This housing closes a polishing head's air chamber from above. Radii in mm; heights from its lower face; circles start at 0° unless another angle is given.

The spindle face presses on it at 43.5, over four ports at radius 25.5, from 45°, sealed with 2.5 mm cord: in turn for the centre bore, an M5 fitting, the chamber and an M5 fitting. A steel flange, 12 thick, sits at 31.5, with drive lobes of radius 9.9 at 34.5, 90° and 270°, and six M5 threads at 42. A bushing of radius 10 enters from 6 to 38, on three M3 at 15; a 12 mm rod slides in it and reaches 40.5. A diaphragm with a 3 mm bead at 68.5 is clamped below on twelve M4 at 61, from 15°, and rolls on the outside at 74.5.

Three 8 mm pins at 60 reach 15, and bear after 1° of twist. Stops 30° wide at 71, 90° and 270°, land at 20.5 with 750 N each. Slurry; 400 a year.

I make port face and body one piece, so that no joint between them can leak. PET suits it: it needs no coating in slurry, takes up little water, machines cleanly and costs far less than PEEK. It is turned, then milled with sharp tools.

The boss rises through the flange, and two notches of 10 mm radius take the drive. In its top, grooves 1.9 mm deep squeeze the cord by about a quarter. Three are round. The fourth is a teardrop round both its port and the centre bore, with a slot 2 mm deep joining them.

PET creeps under a screw's full load. So the M5 screws pass through 8.2 mm holes with room for steel sleeves, and their washers bear on 18 mm of plastic. M3 and M4 screws get metal inserts.

Sockets of 10 mm give the pins 1 mm of play, which is 1° at 60 mm. Reliefs 3 mm deep form the stops' ledges.

The part in build123d (millimetres):

```python
"""Housing."""

from math import cos, radians, sin
from build123d import *

def polar(r, angle):
    return (r * cos(radians(angle)), r * sin(radians(angle)))


def circle(r, n, start=0):
    return [polar(r, start + 360 * k / n) for k in range(n)]


PITCH = {3: 0.5, 4: 0.7, 5: 0.8, 12: 1}
INSERT_L, INSERT_SPARE = {3: 6, 4: 8}, 1.5  # thread inserts in the housing
ROLL_GAP = 1.2
BEAD_W = 3.6
BEAD_DEPTH = 2.4
SEAL_DEPTH = 1.2  # seats of the O-rings of 1.5 cord
WEAR_T, GLUE, BACKING_T, EDGE_T, BASE_T, CLAMP_T, COVER_T = 4.8, 0.2, 11, 5, 24, 16, 6
RECESS_DEPTH, INNER_T, NECK_H, FLANGE_T = 5.5, 4, 8, 12
BACKING_Z = WEAR_T + GLUE
EDGE_Z = BACKING_Z + BACKING_T
BASE_Z = EDGE_Z + EDGE_T
CLAMP_Z = BASE_Z + BASE_T
COVER_Z = CLAMP_Z + CLAMP_T
DECK_Z = COVER_Z + COVER_T
FLOOR_Z = CLAMP_Z - RECESS_DEPTH
HOUSING_Z = FLOOR_Z + INNER_T
FLANGE_Z = DECK_Z + NECK_H
TOP_Z = FLANGE_Z + FLANGE_T
BOSS_R = 35.2
NOTCH_R = 10
BOSS_CORNER = 2.2
NECK_R = 49.5
PINS = circle(34.5, 2, 90)
PORT_R, PORT_D, SLOT_ANGLE, SLOT_W, SLOT_DEPTH, MOUTH_R = 25.5, 5, 45, 2.8, 2, 6.1
PORT_DEPTH = 18
PORT_THREAD = 12.4
CENTRE_PORT, BLADDER_PORT, RING_PORT, EDGE_PORT = circle(PORT_R, 4, SLOT_ANGLE)
PORTS = [EDGE_PORT, RING_PORT, BLADDER_PORT]
FACE_GROOVE_W = 3.1
FACE_GROOVE_DEPTH = 1.9
PORT_SEAL_R = 6.4
CENTRE_SEAL_R = 13.9
PICK_D = 4  # notches for lifting the seals out
PICKS = [tuple(Vector(p) + polar(PORT_SEAL_R, SLOT_ANGLE))[:2] for p in (CENTRE_PORT, *PORTS)]
FLANGE_SCREWS = circle(42, 6)
HOUSING_R, RELIEF_R, RELIEF_W, RELIEF_ARC, RELIEF_DEPTH = 74.5, 70, 10, 43, 3
HOLLOW_R, HOLLOW_H = 53, 6  # room for the tubes
HOUSING_DECK, HOUSING_SHOULDER, HOUSING_H = DECK_Z - HOUSING_Z, FLANGE_Z - HOUSING_Z, TOP_Z - HOUSING_Z
WASHER_BORE = 15.5
WASHER_SEAT = 13.5
SCREW_SEAL_D = 11.8
SLEEVE_HOLE = 8.2
INNER_SCREWS = circle(61, 12, 15)
TORQUE_PINS = circle(60, 3)
SOCKET_D = 10
SOCKET_DEPTH = 16
BUSH_R = 10
BUSH_L = 32
BUSH_END_PLAY = 0.5
BUSH_SCREW_R = 15
BUSH_SCREWS = circle(BUSH_SCREW_R, 3)
INNER_BEAD_R = 68.5


def bent_line(corners, close=False):
    """A line through (r, z) corners; a third number is that corner's radius."""
    radii = [c[2] if len(c) > 2 else 0 for c in corners]
    return FilletPolyline(*[c[:2] for c in corners], radius=radii if close else radii[1:-1], close=close)


def turned(corners, mode=Mode.ADD):
    with BuildSketch(Plane.XZ) as section:
        with BuildLine():
            bent_line(corners, close=True)
        make_face()
    revolve(section.sketch, Axis.Z, mode=mode)


def groove(r, width, z, depth):
    turned([(r - width / 2, z), (r + width / 2, z), (r + width / 2, z + depth), (r - width / 2, z + depth)], Mode.SUBTRACT)


def pocket(sketch, z, depth):
    extrude(Pos(Z=z) * sketch, depth, dir=(0, 0, 1), mode=Mode.SUBTRACT)


def holes(points, d, z, depth):
    """Holes from height z: upward, or downward if the depth is negative."""
    with Locations(*[(*p, z + depth / 2) for p in points]):
        Cylinder(d / 2, abs(depth), mode=Mode.SUBTRACT)


def insert_holes(points, size, z):
    holes(points, size + 1, z, INSERT_L[size] + INSERT_SPARE)


def boss_outline(play=0):
    with BuildSketch() as boss:
        Circle(BOSS_R + play)
        with Locations(*PINS):
            Circle(NOTCH_R - play, mode=Mode.SUBTRACT)
        fillet([v for v in boss.vertices() if abs(v.X) < NOTCH_R], BOSS_CORNER + play)
    return boss.sketch


def teardrop(grow=0):
    big, small = CENTRE_SEAL_R + grow, PORT_SEAL_R + grow
    along = (big - small) / PORT_R
    across = (1 - along**2) ** 0.5
    with BuildSketch(Plane.XY.rotated((0, 0, SLOT_ANGLE))) as drop:
        with BuildLine():
            back = ThreePointArc((big * along, big * across), (-big, 0), (big * along, -big * across))
            tip = ThreePointArc((PORT_R + small * along, -small * across), (PORT_R + small, 0), (PORT_R + small * along, small * across))
            Line(back @ 1, tip @ 0)
            Line(tip @ 1, back @ 0)
        make_face()
    return drop.sketch


def air_slot():
    with BuildSketch() as slot:
        SlotCenterPoint(polar(PORT_R / 2, SLOT_ANGLE), CENTRE_PORT, SLOT_W)
    return slot.sketch


def reliefs():
    with BuildSketch() as both:
        for side in (90, 270):
            SlotArc(Edge.make_circle(RELIEF_R + RELIEF_W / 2, start_angle=side - RELIEF_ARC / 2, end_angle=side + RELIEF_ARC / 2), RELIEF_W)
    return both.sketch


BUSH_ROOF = HOLLOW_H + BUSH_L + BUSH_END_PLAY
HOUSING = [(HOLLOW_R, 0), (INNER_BEAD_R, 0), (INNER_BEAD_R, ROLL_GAP), (HOUSING_R, ROLL_GAP, 1), (HOUSING_R, HOUSING_DECK, 0.5),
           (NECK_R, HOUSING_DECK, 2), (NECK_R, HOUSING_SHOULDER), (BOSS_R, HOUSING_SHOULDER), (BOSS_R, HOUSING_H),
           (MOUTH_R, HOUSING_H, 0.8), (MOUTH_R, BUSH_ROOF), (BUSH_R, BUSH_ROOF), (BUSH_R, HOLLOW_H + 1.5),
           (BUSH_R + 0.6, HOLLOW_H), (HOLLOW_R, HOLLOW_H, 1)]

# Turns with the spindle. Its boss is the port face, and its two ledges catch the stop blocks.
with BuildPart() as housing:
    turned(HOUSING)
    pocket(Face(Wire.make_circle(NECK_R)) - boss_outline(), HOUSING_H, -FLANGE_T)
    pocket(reliefs(), HOUSING_DECK, -RELIEF_DEPTH)
    with BuildSketch(mode=Mode.PRIVATE) as grooves:
        add(teardrop(FACE_GROOVE_W / 2))
        add(teardrop(-FACE_GROOVE_W / 2), mode=Mode.SUBTRACT)
        with Locations(*PORTS):
            Circle(PORT_SEAL_R + FACE_GROOVE_W / 2)
            Circle(PORT_SEAL_R - FACE_GROOVE_W / 2, mode=Mode.SUBTRACT)
        with Locations(*PICKS):
            Circle(PICK_D / 2)
    pocket(grooves.sketch, HOUSING_H, -FACE_GROOVE_DEPTH)
    pocket(air_slot(), HOUSING_H, -SLOT_DEPTH)
    holes(PORTS, PORT_D, HOUSING_H, -PORT_DEPTH)
    holes(PORTS, 5 - PITCH[5], 0, HOUSING_H)
    holes([EDGE_PORT, BLADDER_PORT], 5, HOLLOW_H, PORT_THREAD)
    holes(FLANGE_SCREWS, SLEEVE_HOLE, 0, HOUSING_SHOULDER)
    holes(FLANGE_SCREWS, WASHER_BORE, 0, WASHER_SEAT)
    holes(FLANGE_SCREWS, SCREW_SEAL_D, HOUSING_SHOULDER, -SEAL_DEPTH)
    holes(TORQUE_PINS, SOCKET_D, 0, SOCKET_DEPTH)
    insert_holes(INNER_SCREWS, 4, 0)
    insert_holes(BUSH_SCREWS, 3, HOLLOW_H)
    groove(INNER_BEAD_R, BEAD_W, 0, BEAD_DEPTH)

result = housing.part
```
